This is the bed of a motor-driven measuring axis with 600 mm of travel, 20 a year. Heights count from the plate it stands on, y from the screw's line, x from the bench's middle. Two guide rails, 15 mm wide and 760 long, run at y = ±45, centred at x = 103, undersides at 39, with M4 screws at 60 mm pitch. The ball screw runs at height 43; its nut holder is 54 mm wide and reaches down to 21. Bearing supports 61.9 mm wide stand between the rails at height 12, at x = -378 to -285 and 491 to 507. The first is held from below by four M5 screws at x = -355 and -295, y = ±24, and placed by a 6 mm dowel at x = -299, y = 0; the second is held from above by two M5 screws at x = 499, y = ±22. The plate has M6 threads at x = -245, -85, 195 and 445, y = ±20, and 6 mm dowels, which stand up by 10 mm, at x = -175 and 375, y = 20. A 700 mm scale is glued to the front, 70 mm before the screw; limit switches go on the rear, with M3 screws at x = -252, -236, 358 and 374, height 28. The carriage carries 3 kg, 325 mm in front; thrust peaks at 540 N.

Straight rails matter more than strength here. A cast bed would need a pattern, too much for 20 a year, so the base is milled from 6061 bar, 900 × 140 × 42 mm.

A channel 62 mm wide takes screw and nut between the rails. It leaves 4 mm beside the nut holder and 9 mm below it, and its 12 mm floor carries the supports and the M6 heads, sunk by 6.5 mm. The rails lie on two walls 39 mm wide.

Cutting the channel frees stress in the bar. So the piece is roughed from both sides and let go, and only then are the rail seats finished. The front rail lies against a 3 mm shoulder and sets the direction; the rear one has 1 mm of room and is aligned to it.

One dowel enters a reamed hole. The other enters a slot 9 × 6.03 mm along the axis, since two round holes 550 mm apart would seldom both fit. The front face is left plain for the scale, and the rear one has M3 threads for limit switches.

The part in CadQuery (millimetres):

```python
"""Axis base."""

import cadquery as cq

SIDES = (-1, 1)
PITCH = {3: 0.5, 4: 0.7, 5: 0.8, 6: 1, 8: 1.25}  # ISO metric coarse
CLEAR = {3: 3.4, 4: 4.5, 5: 5.5, 6: 6.6, 8: 9}
COUNTERBORE = {3: 6.5, 4: 8, 5: 10, 6: 11}
LEAD_IN = 0.5


def grid(xs, ys):
    """Every point with one of xs and ys."""
    return [(x, y) for x in xs for y in ys]


def span(size, middle=0):
    return middle - size / 2, middle + size / 2


def row(count, pitch, middle=0):
    return [middle + (k - (count - 1) / 2) * pitch for k in range(count)]


def shift(points, by):
    return [tuple(a + b for a, b in zip(p, by)) for p in points]


HEAD_X = 3
X_RANGE = (-200, 400)
BASE_X, BASE_W, BASE_H, BASE_FLOOR, CHANNEL_W = (-385, 515), 140, 42, 12, 62
RAIL_Y = span(90)
RAIL_SEAT = 39
RAIL_PITCH = 60
RAIL_W = 15
RAIL_X = HEAD_X + sum(X_RANGE) / 2
RAIL_HOLES = row(13, RAIL_PITCH, RAIL_X)
BASE_BOLTS, BASE_DOWELS = grid((-245, -85, 195, 445), span(40)), [(-175, 20), (375, 20)]
CARRIAGE_L = 146
BUFFER = 15
FIXED_LIP = 6
FAR_LIP = 2
DOWEL_SLOT = (9, 6.03)  # takes the second dowel of a long pair
DOWEL_SLOT_DEPTH = 10.5
FIXED_X = HEAD_X + X_RANGE[0] - CARRIAGE_L / 2 - BUFFER - FIXED_LIP  # the screw's two shoulders
FAR_X = HEAD_X + X_RANGE[1] + CARRIAGE_L / 2 + BUFFER + FAR_LIP
END_BLOCK_T = 16
BRACKET_FEET, BRACKET_DOWEL = grid((-64, -4), span(48)), (-8, 0)
END_FEET = grid([END_BLOCK_T / 2 - FAR_LIP], span(44))
LIMIT_HOLES = span(16)
LIMIT_H = 28
FLAG_X = -42
FLAG_W = 30
LIMIT_EARLY = 10
LIMIT_X = [HEAD_X + FLAG_X + end + s * (FLAG_W / 2 - LIMIT_EARLY) for s, end in zip(SIDES, X_RANGE)]


def tapped(body, plane, points, m, depth):
    """Blind threads, drilled three pitches deeper."""
    pitch = PITCH[m]
    return (
        body.copyWorkplane(plane)
        .pushPoints(points)
        .hole(m, depth)
        .copyWorkplane(plane)
        .pushPoints(points)
        .hole(round(m - pitch, 1), depth + 3 * pitch)
    )


underside = cq.Workplane(cq.Plane(origin=(0, 0, 0), xDir=(1, 0, 0), normal=(0, 0, -1)))
floor = cq.Workplane("XY", origin=(0, 0, BASE_FLOOR))
rail_seat = cq.Workplane("XY", origin=(0, 0, RAIL_SEAT))
back = cq.Workplane("ZX", origin=(0, BASE_W / 2, 0))

front_shoulder = RAIL_Y[0] - RAIL_W / 2  # the front rail lies against its shoulder
back_shoulder = RAIL_Y[1] + RAIL_W / 2 + 1

base = (
    cq.Workplane("YZ", origin=(BASE_X[0], 0, 0))
    .polyline(
        [
            (-BASE_W / 2, 0),
            (BASE_W / 2, 0),
            (BASE_W / 2, BASE_H),
            (back_shoulder, BASE_H),
            (back_shoulder, RAIL_SEAT),
            (CHANNEL_W / 2, RAIL_SEAT),
            (CHANNEL_W / 2, BASE_FLOOR),
            (-CHANNEL_W / 2, BASE_FLOOR),
            (-CHANNEL_W / 2, RAIL_SEAT),
            (front_shoulder, RAIL_SEAT),
            (front_shoulder, BASE_H),
            (-BASE_W / 2, BASE_H),
        ]
    )
    .close()
    .extrude(BASE_X[1] - BASE_X[0])
)

base = tapped(base, rail_seat, grid(RAIL_HOLES, RAIL_Y), 4, 9)

base = (
    base.copyWorkplane(floor)
    .pushPoints(BASE_BOLTS)
    .cboreHole(CLEAR[6], COUNTERBORE[6], 6.5)
)

base = (
    base.copyWorkplane(cq.Workplane("XY"))
    .pushPoints([BASE_DOWELS[1]])
    .slot2D(*DOWEL_SLOT)
    .cutBlind(DOWEL_SLOT_DEPTH)
)

# Reamed holes with a lead-in
base = (
    base.copyWorkplane(floor)
    .pushPoints([BASE_DOWELS[0], *shift([BRACKET_DOWEL], (FIXED_X, 0))])
    .cskHole(6, 6 + 2 * LEAD_IN, 90)
)

base = (
    base.copyWorkplane(underside)
    .pushPoints(shift(BRACKET_FEET, (FIXED_X, 0)))
    .cboreHole(CLEAR[5], COUNTERBORE[5], 5.5)
)

base = base.copyWorkplane(floor).pushPoints(shift(END_FEET, (FAR_X, 0))).hole(5)

base = tapped(base, back, grid([LIMIT_H], [x + dx for x in LIMIT_X for dx in LIMIT_HOLES]), 3, 7)

result = base
```
